This is the main housing of a medical cart's pedestal. It encloses a lifting column and the electrical rack behind it.

Datum: floor level at the column's centre; x runs rearward.
- Column: 104 mm along x, 128 mm across, passing up through the roof
- Rack: at x 60, 264 mm wide, up to z 560
- A separate top cover rests on the roof, in a plane that falls 20° to the rear and passes z 626 at x 0; its rim is 3 mm thick, with its outer edge at half-width 88 at x −64
- A rear housing closes the back from x 123.6
- The foot stands in an opening of the chassis cover: half-width 144 at x −14, 149 at x 8, 152 at x 125
- A trim ring hides everything below z 214 as far back as x 62; from there the chassis cover's top lies at z 206 or higher
- The housing is lowered over the column
- V0 flame rating; 150 a year

A one-piece wrap nearly half a metre high would need a very large injection mould. At 150 a year a one-sided forming mould fits better, so this is vacuum-formed ABS V0, 4 mm thick, trimmed on a router.

It is formed lying on its back, with the rear open. The front is a half-circle of radius 148 mm, and the sides open rearward by 1.5° to release. They end 301 mm apart, inside the cover's opening and clear of the rack. The roof falls 20° to the rear, which would lock on a mould drawn straight out; drawing along 23° frees it, and the toe is trimmed on the same line. A 16 mm shoulder radius keeps the sheet from thinning at the roof's edge.

The roof is cut out from x −64 rearward, 160 mm wide, so the column has 12 mm ahead of it and 16 mm on each side. The top cover limits the width: at x −64 a cut-out of 190 mm would reach 7 mm past the cover's edge on each side, and its two front corners would stay open into the housing. At 160 mm it ends 8 mm inside that edge, and the cover's 3 mm rim lies wholly on the roof there. The foot ends at z 190, rising to 204 at the toe, hidden by the trim ring and, further back, by the chassis cover.

The model, in FreeCAD:

```python
"""Shell."""

import FreeCAD as App
import Part
from FreeCAD import Vector
from math import cos, radians, sin, tan

FAR = 700  # reach of a trimming cut
FORMED_WALL = 4
SHELL_FRONT, SHELL_R, SHELL_REAR, SHELL_SHOULDER = -118, 148, 123, 16
SHELL_DRAFT = 1.5  # the sides open to the rear instead of closing in
SHELL_X, SHELL_FOOT, SHELL_TOE, SHELL_PULL, SHELL_SLOT = SHELL_FRONT + SHELL_R, 190, 204, 23, (-64, 80)  # the slot's front corners lie inside the top cover's rim
TOP_SLOPE = 20
TOP_AT = (207, 557)
TOP_RIM = 6


def polar(r, angle):
    return r * cos(radians(angle)), r * sin(radians(angle))


def sloped(x, z, rise, drop=0):
    """The space above the plane through (x, z) that rises toward +x by an angle, lowered square to itself by drop."""
    space = Part.makeBox(2 * FAR, 2 * FAR, FAR, Vector(-FAR, -FAR, -drop))
    place = App.Placement(Vector(x, 0, z), App.Rotation(Vector(0, 1, 0), -rise))
    return space.transformed(place.toMatrix())


def block(x0, x1, y0, y1, z0, z1):
    return Part.makeBox(x1 - x0, y1 - y0, z1 - z0, Vector(x0, y0, z0))


UP = Vector(0, 0, 1)


def shell_plan(inset, rear=SHELL_REAR, foot=SHELL_FOOT):
    dx, y = polar(SHELL_R - inset, 90 + SHELL_DRAFT)
    end = y + (rear - SHELL_X - dx) * tan(radians(SHELL_DRAFT))
    left = Vector(SHELL_X + dx, y, foot)
    right = Vector(SHELL_X + dx, -y, foot)
    front = Part.Arc(left, Vector(SHELL_FRONT + inset, 0, foot), right).toShape()
    sides = Part.makePolygon([right, Vector(rear, -end, foot), Vector(rear, end, foot), left])
    return Part.Face(Part.Wire([front] + sides.Edges))


def shell_body(inset, rear=SHELL_REAR, foot=SHELL_FOOT):
    body = shell_plan(inset, rear, foot).extrude(UP * FAR)
    body = body.cut(sloped(*TOP_AT, -TOP_SLOPE, TOP_RIM + inset))
    top = max(body.Faces, key=lambda f: f.CenterOfMass.z)
    edges = sorted(top.Edges, key=lambda e: e.CenterOfMass.x)[:-1]
    return body.makeFillet(SHELL_SHOULDER - inset, edges)


shell = shell_body(0)
shell = shell.cut(shell_body(FORMED_WALL, SHELL_REAR + 1, SHELL_FOOT - 1))
shell = shell.common(sloped(SHELL_FRONT, SHELL_TOE, -SHELL_PULL))
shell = shell.cut(block(SHELL_SLOT[0], FAR, -SHELL_SLOT[1], SHELL_SLOT[1], TOP_AT[1], FAR))

result = shell
Part.show(result)
```
